Two wires leave a toy's battery box through its end wall. Children tug on them, and the pull must not reach the solder joints inside.

- Wires: two, 1.2 mm across, side by side.
- Wall: 1.3 mm thick. It has a slot 4.4 mm wide with a round floor, open toward the lid. The part goes in from that side, by hand and without glue.
- The closed lid fills the slot down to 2.4 mm above the centre of the round floor.
- A screw boss stands inside, 6 mm from the wall's outer face.
- Outside, the wires are bent in every direction and must not kink at the wall.
- Indoor use, 20,000 a year.

It has to grip the wires and bend with them, so it is a soft TPE piece. A 4.6 mm neck is pressed into the 4.4 mm slot. On the outside a 6.6 mm square flange, 1.8 mm thick, lies against the wall. On the inside a 6.6 mm disc, 1 mm thick, cannot pass the slot when the lead is pulled. The groove between them is 1.45 mm wide for the 1.3 mm wall. The disc ends about 2.5 mm inside, well short of the screw boss.

The wires share one flat hole, 2.2 × 1.0 mm. They measure 2.4 × 1.2 mm together, so the rubber squeezes them by 0.2 mm each way. How hard a tug this holds is to be tested.

A tail 5.3 mm long with three ribs is thinned between the ribs, so the wires bend over a length instead of at the wall.

It is injection moulded, parted through its axis, round a flat pin that is drawn first.

CAD program (OpenSCAD, mm):

```openscad
// Strain relief. The box's outer face is z = 0.

$fn = 96;
eps = 0.01;

LEAD_IN = 0.3;
RIB = 1;
// a lead's wires, and how far a clamp squeezes them
WIRE = 1.2;
PINCH = 0.2;
HOUSING_CORNER = 1.5;
BOX_WALL = 1.3;
RELIEF_W = 6.6;
RELIEF_NECK = 4.6;
RELIEF_FLANGE = 1.8;
RELIEF_TAIL = 5.4;

neck = RELIEF_NECK / 2;
out = RELIEF_W / 2;
ribs = 3;
step = RELIEF_TAIL / ribs;
inner = -BOX_WALL - 0.15;
tail = [
    for (k = [0 : ribs - 1])
        for (p = [[neck - 0.25, 0.1], [neck - 0.25, 0.35], [neck + 0.1, 0.5], [neck + 0.1, 0.95]])
            [p[0], RELIEF_FLANGE + step * (k + p[1])]
];
top = tail[len(tail) - 1][1];

// A solid of revolution about z, from [r, z] corners.
module turned(profile) {
    rotate_extrude() polygon(profile);
}

// Grips the two wires that lie side by side along x
module relief_bore() {
    width = 2 * WIRE - PINCH;
    height = WIRE - PINCH;
    hull()
        for (side = [-1, 1])
            translate([side * (width - height) / 2, 0]) circle(d = height);
}

// Rounded square with a chamfered top edge
module flange() {
    corner = out - HOUSING_CORNER;
    hull()
        for (x = [-corner, corner], y = [-corner, corner])
            translate([x, y, 0]) {
                cylinder(r = HOUSING_CORNER, h = RELIEF_FLANGE - LEAD_IN);
                cylinder(r = HOUSING_CORNER - LEAD_IN, h = RELIEF_FLANGE);
            }
}

difference() {
    union() {
        flange();
        turned(concat(
            [[0, inner - RIB], [out, inner - RIB], [out, inner], [neck, inner], [neck, RELIEF_FLANGE]],
            tail,
            [[0, top]]
        ));
    }
    translate([0, 0, inner - RIB - eps])
        linear_extrude(top - inner + RIB + 2 * eps) relief_bore();
}
```
